This is the tubular body of a servo motor. It holds the stator, joins two end shields and sheds about 200 W of copper and iron loss into still air. Datum: front end face, on the axis, y up.

- Length 160, within a 150 square.
- Steel stator, 135.2 ±0.055 across, from 30 to 120 back; hold 36 N m at 100 °C.
- M5 dog screw into the stator's notch, on top, 44 back.
- Shield spigots 7 long with O-rings: 136 front, 133 rear. M6 screws enter each end up to 13 deep at (39.5, 65.3) and its three quarter-turns.
- Connection box, 40 square, on top, centred 132 back. M4 screws enter up to 7 deep at x = ±11, 130 back, and x = 0, 124 back. Lead opening 23 across, 11 along, 142.5 back.
- M10 mounting bolts on a 172 circle, on the diagonals, driven from behind.
- 6,000 a year.

Constant section, cooling ribs and clear paths to four mounting bolts all point to an extrusion. In 6063-T6 the ribs and corner channels come straight from the die. Three sides have fifteen ribs at 6.3 pitch. The top keeps a flat in the middle for the box, with three grooves on each side.

The middle grooves follow a 72 radius, so about 4 mm of wall stays round the stator. The outer grooves are only 3.5 deep, because M6 threads lie beneath them at one edge of each side.

The housing alone doesn't shed the 200 W. At 100 °C in still air of 40 °C, its 0.16 m² of surface gives off about 50 W by convection, and its outline radiates about 40 W. That misses the need by 110 W, and between the 72 radius and the 150 square the ribs have no room to make it up. The choice is the lead engineer's, before the housing is made: either the motor's rating calls for a metal machine face that draws off 110 W through the front shield, or the rated torque comes down until the losses are 90 W. The machine face is the better choice, as it keeps the torque.

The tube is extruded at 131.5 and bored in steps: 136, 135 and 133. The stator enters from the front and stops on the last step. The 135 bore leaves 0.2 of nominal shrink, so the housing goes on hot and needs no adhesive. The bore is toleranced JS7, ±0.02: at 100 °C under load, with the stator a little warmer than the housing, 0.09 of the shrink is left, and 0.01 at the worst limits. That still holds some 80 N m at a friction of 0.1. A 20° ramp at each end leads the O-rings in. Black anodising covers the outside; bores and threads stay bare.

CAD program (CadQuery, mm):

```python
"""Housing. z = 0 is its front end face, and y is up.
Names that end in _X count from the face of the front shield's flange, FLANGE_T ahead of that."""

import cadquery as cq
from math import cos, hypot, radians, sin, sqrt, tan

FRAME = 150
HALF = FRAME / 2
FLANGE_T = 14
TIE_AT = (39.5, 65.3)  # the four M6 screws of each shield stand in a pinwheel
RAMP_H, RAMP_ANGLE = 0.7, 20  # the ramp at each bore that an O-ring enters, ISO 3601-2
RAMP_L = RAMP_H / tan(radians(RAMP_ANGLE))
TIE_TAP = (6, 1, 15, 17)
BOX_TAP = (4, 0.7, 12, 13.5)
LOCK_TAP = (5, 0.8, 9.5, 11)
DRILL_POINT = 140
HOUSING_L = 160
RIBS, RIB_PITCH, RIB_W, RIB_EDGE = 15, 6.3, 2.6, 0.5
LAND = ((RIBS - 1) * RIB_PITCH + RIB_W) / 2  # half the width of a ribbed side
TUBE_R = 72  # floor of the middle grooves
SHALLOW, SHALLOW_DEPTH = 3, 3.5  # the outer grooves of each side, over the screws
CHANNEL_R, CHANNEL_BLEND = 74, 2  # round floor of the corner channels
FLUTES, FLUTE_R, FLUTE_PITCH, FLUTE_MID = 4, 0.65, 2.2, 68
BEADS, BEAD_R, BEAD_STEP = 4, 0.8, 2.2
FRONT_BORE, STATOR_D, REAR_BORE = 136, 135, 133  # the stator's seat is bored to JS7, for its shrink fit
FRONT_BORE_L = 9
LEAD_SLOT_X, LEAD_SLOT, LEAD_SLOT_DEPTH = -156.5, (23, 11), 12  # the phase leads' crimp contacts pass through it
BOX_X = -146
BOX_SCREW_AT, EARTH_AT = (2, 11), (8, 0)  # from the middle of the box
SHEETS = 180
SHEET_T = 0.5
STACK = SHEETS * SHEET_T
STACK_X = -44  # the stator's front face
STACK_BACK = STACK_X - STACK
LOCK_X = STACK_X - 14


def polar(radius, angle):
    return radius * cos(radians(angle)), radius * sin(radians(angle))


def section(points):
    """Half a section through a round piece: (radius, z)."""
    return cq.Workplane("XZ").polyline(points).close()


def tapped(tap):
    """The room of a tapped hole that goes down from z = 0."""
    d, pitch, thread, drilled = tap
    core = (d - pitch) / 2
    points = [(0, 0), (d / 2, 0), (d / 2, -thread), (core, -thread), (core, -drilled), (0, -drilled - core / tan(radians(DRILL_POINT / 2)))]
    return section(points).revolve(360, (0, 0, 0), (0, 1, 0)).val()


TIES = [(TIE_AT[0], TIE_AT[1]), (-TIE_AT[1], TIE_AT[0]), (-TIE_AT[0], -TIE_AT[1]), (TIE_AT[1], -TIE_AT[0])]
DIAGONALS = (45, 135, 225, 315)
SIDES = (0, 90, 180, 270)
BOX_SCREWS = [(BOX_SCREW_AT[0], way * BOX_SCREW_AT[1]) for way in (-1, 1)]
FLOOR_SCREWS = [*BOX_SCREWS, EARTH_AT]


def cross():
    """Four flat sides with a channel for a mounting bolt in each corner."""
    bar = cq.Workplane("XY").rect(FRAME, 2 * LAND).extrude(-HOUSING_L).edges("|Z").fillet(RIB_EDGE)
    return (
        bar.union(bar.rotate((0, 0, 0), (0, 0, 1), 90))
        .union(cq.Workplane("XY").circle(CHANNEL_R).extrude(-HOUSING_L))
        .edges("|Z")
        .filter(lambda e: abs(hypot(e.Center().x, e.Center().y) - CHANNEL_R) < 0.01
                and abs(min(abs(e.Center().x), abs(e.Center().y)) - LAND) < 0.01)
        .fillet(CHANNEL_BLEND)
    )


def extrusion():
    """The extrusion. Its top has a flat for the box; the underside is like a side."""
    width = RIB_PITCH - RIB_W
    groove = cq.Workplane("XY").box(10, width, HOUSING_L, centered=(False, True, False)).edges("|Z").fillet(1.2).val()
    grooves = []
    for side in SIDES:
        turn = cq.Location((0, 0, 0), (0, 0, 1), side)
        for k in range(RIBS - 1):
            across = (k + 1 - RIBS / 2) * RIB_PITCH
            outer = min(k, RIBS - 2 - k) < SHALLOW
            if outer or side != 90:
                floor = HALF - SHALLOW_DEPTH if outer else sqrt(TUBE_R**2 - across**2)
                grooves.append(groove.moved(turn * cq.Location((floor, across, -HOUSING_L))))
    body = (
        cross()
        .cut(cq.Compound.makeCompound(grooves))
        .edges("|Z")
        .filter(lambda e: max(abs(e.Center().x), abs(e.Center().y)) > HALF - 0.01
                and min(abs(e.Center().x), abs(e.Center().y)) < LAND - 1)
        .fillet(RIB_EDGE)
    )
    flutes = (
        cq.Workplane("XY", origin=(FLUTE_MID, 0, 0))
        .rarray(FLUTE_PITCH, 2 * LAND, FLUTES, 2)
        .circle(FLUTE_R)
        .extrude(-HOUSING_L)
    )
    for side in SIDES:
        body = body.cut(flutes.rotate((0, 0, 0), (0, 0, 1), side))
    beads = (
        cq.Workplane("XY")
        .pushPoints([polar(CHANNEL_R, a + (k - (BEADS - 1) / 2) * BEAD_STEP) for a in DIAGONALS for k in range(BEADS)])
        .circle(BEAD_R)
        .extrude(-HOUSING_L)
    )
    return body.union(beads)


HOUSING_BORE = [(FRONT_BORE / 2 + RAMP_H, 0), (FRONT_BORE / 2, -RAMP_L), (FRONT_BORE / 2, -FRONT_BORE_L), (STATOR_D / 2, -FRONT_BORE_L - 2),
                (STATOR_D / 2, STACK_BACK + FLANGE_T), (REAR_BORE / 2, STACK_BACK + FLANGE_T), (REAR_BORE / 2, RAMP_L - HOUSING_L), (REAR_BORE / 2 + RAMP_H, -HOUSING_L)]
BOX_HOLES = [(y, BOX_X + FLANGE_T + x) for x, y in FLOOR_SCREWS]  # (x, z) on the housing's top


def on_top(x, z):
    return cq.Location((x, HALF, z), (1, 0, 0), -90)


bore = section([(0, 0), *HOUSING_BORE, (0, -HOUSING_L)]).revolve(360, (0, 0, 0), (0, 1, 0))

tie_places = [cq.Location((x, y, 0)) for x, y in TIES]
tie_places += [cq.Location((x, y, -HOUSING_L), (1, 0, 0), 180) for x, y in TIES]
tie_holes = [tapped(TIE_TAP).moved(place) for place in tie_places]
box_holes = [tapped(BOX_TAP).moved(on_top(*p)) for p in BOX_HOLES]
lock_hole = tapped(LOCK_TAP).moved(on_top(0, LOCK_X + FLANGE_T))

lead_slot = (
    cq.Workplane(cq.Plane(origin=(0, HALF, LEAD_SLOT_X + FLANGE_T), xDir=(1, 0, 0), normal=(0, 1, 0)))
    .slot2D(*LEAD_SLOT)
    .extrude(-LEAD_SLOT_DEPTH)
)

housing = (
    extrusion()
    .cut(bore)
    .cut(cq.Compound.makeCompound([*tie_holes, *box_holes, lock_hole]))
    .cut(lead_slot)
)

result = housing
```
